A ring-shaped choke in a 400 kHz generator, fed from a 280 V bus and carrying 50 A, is held by one central M4 screw between two flat insulating discs, with a ring of silicone rubber, 2 mm thick, on each of its faces. Over its winding the choke is 35 mm high, and its eye is 25 mm wide. What is needed, 1,000 times a year, is the part between the discs, round the earthed screw, that keeps the choke centred and lets the screw be fully tightened while the rubber grips the winding without crushing its insulation.

The screw's force must bypass the winding, so a stiff sleeve has to stop the discs at a fixed distance. Its length decides how hard the rubber grips.

Choke and free pads are nominally 35 + 2 × 2 = 39 mm high. For that height the sleeve is 38.4 mm long, so each pad is squeezed by 0.3 mm, or 15%, however hard the screw is turned.

One fixed length wouldn't assure that grip. If choke and pads came out 0.6 mm low, the choke would lie loose; 0.6 mm high, and the squeeze would double to 30%. So each wound choke is measured together with its two free pads, between flat plates that only just touch them, and its own sleeve is made 0.6 mm shorter than that. The model takes the measured height as `FREE_STACK`, which stands at the nominal 39 mm. Choke, pads and sleeve then stay together until they are fitted.

G10 laminate is stiff and insulates. That matters because the sleeve stands between a live winding and an earthed screw. With 24 mm outside and a 5.5 mm bore, its wall puts 9.25 mm of laminate between them. The same wall gives 429 mm² of end face, but the screw's 7 mm head, pressing through a 2 mm disc, loads only a ring about 11 mm wide, or 71 mm². Each kilonewton of screw force so presses with 14 MPa, and the 4 kN or so of a fully tightened M4 with 56 MPa, which G10 bears with ease.

The outside leaves 0.5 mm to the winding all round and the bore 0.75 mm to the screw, so the choke slips on and stays centred within 1.25 mm. The shape needs no more than round rod, sawn a little long, drilled, and faced to length on a lathe, as a saw can't hold the tenth of a millimetre or so that the squeeze asks for.

The model, in FreeCAD:

```python
"""Choke spacer. Centres the choke and sets the pads' squeeze."""

import FreeCAD as App
import Part
from FreeCAD import Vector

M5_CLEAR = 5.5
T = 2
CHOKE_H = 25
CHOKE_BUILD = 5
CHOKE_SPACER_D, CHOKE_SQUEEZE = 24, 0.3
FREE_STACK = CHOKE_H + 2 * (CHOKE_BUILD + T)  # nominal; for each sleeve, put in what its choke and free pads measure
CHOKE_STACK = FREE_STACK - 2 * CHOKE_SQUEEZE
outer = CHOKE_SPACER_D
inner = M5_CLEAR
height = CHOKE_STACK

part = Part.makeCylinder(outer / 2, height)
hole = Part.makeCylinder(inner / 2, height + 2, Vector(0, 0, -1))

result = part.cut(hole)
Part.show(result)
```
